Between a robot's tool face and a lifting fork we need one connecting piece. Datum is the middle of the tool face, y to the side, z up.

The face is 100 mm across, with a 50 mm bore 6 mm deep, six M8 threads evenly spaced on an 80 mm circle, the first at y 40, z 0, and an 8 mm pin at z 40 that stands 8 mm proud. The fork's two side plates, 12 mm thick, butt against the front with their outer faces 188 mm apart; each has M6 threads in its rear edge at z −20 and 50, on its mid-thickness. A conduit bracket needs two M5 threads in front, at z 58, y 38 and 68.

Fork and box weigh 490 N together, about 380 mm ahead of the face. Forks are exchanged on site and must return to the same position. 500 a year, dry rooms.

It hangs at the end of the arm, so I mill it from 6061 plate: 188 mm wide, to match the side plates, 118 mm high and 20 mm thick, or 25 mm with the spigot, which the stock must hold. The back is cut down round a 5 mm high spigot, 49.96 mm in diameter, which centres the fork in the bore.

Spigot and pin would fight if both located the piece. The pin therefore enters a slot 8.02 mm wide that points at the centre and has 1 mm of float each way: the spigot centres, the pin only sets the angle.

About 185 N m of moment puts 1.5 kN on the worst of the six M8 screws. Their heads sink 9 mm into the front, which leaves 11 mm of plate under them. The four M6 screws for the side plates come from behind at y ±88, well outside the 100 mm face. Tumbling breaks the edges, and the piece stays bare.

The model, in FreeCAD:

```python
"""Fork mount.

The origin is the middle of the tool face. x is the brief's y, y is its z (up), and z points ahead, to the fork.
"""

import FreeCAD as App
import Part
from FreeCAD import Vector
from math import cos, radians, sin, tan

PILOT_PLAY = 0.04  # off the diameter of a spigot
SLIP = 0.02
PIN_FLOAT = 1  # either way along the slot of a dowel
PITCH = {5: 0.8}
TAP_DRILL = {5: 4.2}
CLEARANCE = {6: 6.6, 8: 9}
COUNTERBORE = {8: 14.5}
DOWN = Vector(0, 0, -1)


def polar(radius, angle, at=(0, 0)):
    return at[0] + radius * cos(radians(angle)), at[1] + radius * sin(radians(angle))


def bolt_circle(pcd, count, first=0, at=(0, 0)):
    return [polar(pcd / 2, first + 360 * k / count, at) for k in range(count)]


def clearance(points, screw, sunk=0):
    """Through holes in the plate, with counterbores from the front if sunk."""
    holes = []
    for a, b in points:
        holes.append(Part.makeCylinder(CLEARANCE[screw] / 2, MOUNT_T + 2, Vector(a, b, -1)))
        if sunk:
            holes.append(Part.makeCylinder(COUNTERBORE[screw] / 2, sunk + 1, Vector(a, b, MOUNT_T - sunk)))
    return holes


def tapped(points, screw, depth, tip=140):
    """Blind tapped holes from the front; tip is the angle of the drill's point."""
    r, drilled = TAP_DRILL[screw] / 2, depth + 3 * PITCH[screw]
    holes = []
    for a, b in points:
        top = Vector(a, b, MOUNT_T + 1)
        holes.append(Part.makeCylinder(screw / 2, depth + 1, top, DOWN))
        holes.append(Part.makeCylinder(r, drilled + 1, top, DOWN))
        holes.append(Part.makeCone(r, 0, r / tan(radians(tip / 2)), Vector(a, b, MOUNT_T - drilled), DOWN))
    return holes


def pin_slot(at, pin, depth):
    """A dowel's slot, which points at the spigot: the spigot alone centres, and the dowel only clocks."""
    r = (pin + SLIP) / 2
    middle = Vector(at[0], at[1], 0)
    along = Vector(at[0], at[1], 0).normalize()
    across = Vector(-along.y, along.x, 0)
    start, end = middle - along * PIN_FLOAT, middle + along * PIN_FLOAT
    outline = Part.Wire([
        Part.Arc(start + across * r, start - along * r, start - across * r).toShape(),
        Part.LineSegment(start - across * r, end - across * r).toShape(),
        Part.Arc(end - across * r, end + along * r, end + across * r).toShape(),
        Part.LineSegment(end + across * r, start + across * r).toShape(),
    ])
    return Part.Face(outline).extrude(Vector(0, 0, depth))


TOOL_PCD, TOOL_PIN = 80, 8  # ISO 9409-1-80-6-M8: pilot 50 H7, and a pin hole 8 H7 on the pitch circle
TOOL_BOLTS, TOOL_DOWEL = bolt_circle(TOOL_PCD, 6), (0, TOOL_PCD / 2)
MOUNT_T, MOUNT_W, MOUNT_SPAN = 20, 188, (-48, 70)
GUSSET_T = 12
GUSSET_Y = MOUNT_W / 2 - GUSSET_T / 2
GUSSET_SCREWS = (-20, 50)  # up the mounting plate
CONDUIT_SCREWS = [(38, 58), (68, 58)]
MOUNT_BOLTS = clearance(TOOL_BOLTS, 8, sunk=9)
MOUNT_SCREWS = clearance([(side * GUSSET_Y, z) for side in (-1, 1) for z in GUSSET_SCREWS], 6)
MOUNT_CUTS = [*MOUNT_SCREWS, pin_slot(TOOL_DOWEL, TOOL_PIN, 9), *MOUNT_BOLTS, *tapped(CONDUIT_SCREWS, 5, 10)]

mount = Part.makeBox(MOUNT_W, MOUNT_SPAN[1] - MOUNT_SPAN[0], MOUNT_T, Vector(-MOUNT_W / 2, MOUNT_SPAN[0], 0))
mount = mount.makeFillet(3, [e for e in mount.Edges if abs(e.Vertexes[0].Z - e.Vertexes[1].Z) > 1])
spigot = Part.makeCylinder((50 - PILOT_PLAY) / 2, 5, Vector(0, 0, -5))
mount = mount.fuse(spigot).removeSplitter()
for cut in MOUNT_CUTS:
    mount = mount.cut(cut)

result = mount.removeSplitter()
Part.show(result)
```
